- Lower jaw that holds a drone's spray lance up against its support.
- All sizes are from the lance's axis, in mm.
- The lance tube is 20 outside, with a 1.5 wall.
- The support above has a matching half bore, 14 wide along the lance, and M4 threads at ±14.5 that open downward.
- At the rear position, a hose bracket bolts up against the jaw's underside, which must lie 19 below the axis. The front position takes the same piece.
- A 50 N knock at the lance's tip pulls the tube down on the front jaw with 686 N.
- It comes off whenever the lance is removed for transport.
- Spray, detergent and grit.
- 240 a year.

With its underside 19 mm below the axis, the jaw has 9 mm of metal under the tube. Treated as a beam between screws 29 mm apart, it takes 343 N × 14.5 mm = 5.0 N m, or 26 MPa. Tightening asks more, because the jaw never closes on the support. An M4 screw at 2 N m pulls with about 2.5 kN, and if a small tube touches only at the bottom, that gives 2.5 kN × 14.5 mm = 36 N m, or 192 MPa. Both together make 218 MPa at most. 6061 is enough in the T6 temper, which yields at about 275 MPa.

It is 14 mm wide along the lance, like the support, and 38 mm across. That leaves about 2 mm of metal outside each 4.5 mm screw hole. The holes are plain: the threads stay in the support, so the part that is handled at every removal has none to damage.

The upper faces stop 0.5 mm below the axis. The screws therefore pull the half bore onto the tube, and the jaw grips even if the tube is slightly small.

The profile is milled on end in one setting, faced, and drilled in a jig. It is then tumbled, so no sharp edge meets the crew's hands, and anodised.

The model, in CadQuery:

```python
"""Boom cap, drawn upside down: z = 0 is the lance's axis, and z points down."""

import cadquery as cq

FLOOR_Z = 405
BOOM_Z = 386
BOOM_D = 20
BOOM_CLAMP_X = 14.5
BOOM_CLAMP_W = 14
BOTH = (1, -1)

CLAMP_GAP = 0.5
BOOM_CLAMP_H = FLOOR_Z - BOOM_Z

boom = cq.Workplane("XZ").circle(BOOM_D / 2).extrude(BOOM_CLAMP_W, both=True)

clamp = (
    cq.Workplane("XY", origin=(0, 0, CLAMP_GAP))
    .rect(2 * 19, BOOM_CLAMP_W)
    .extrude(BOOM_CLAMP_H - CLAMP_GAP)
    .cut(boom)
    .faces(">Z")
    .workplane(origin=(0, 0, BOOM_CLAMP_H))
    .pushPoints([(s * BOOM_CLAMP_X, 0) for s in BOTH])
    .hole(4.5)
)

result = clamp
```
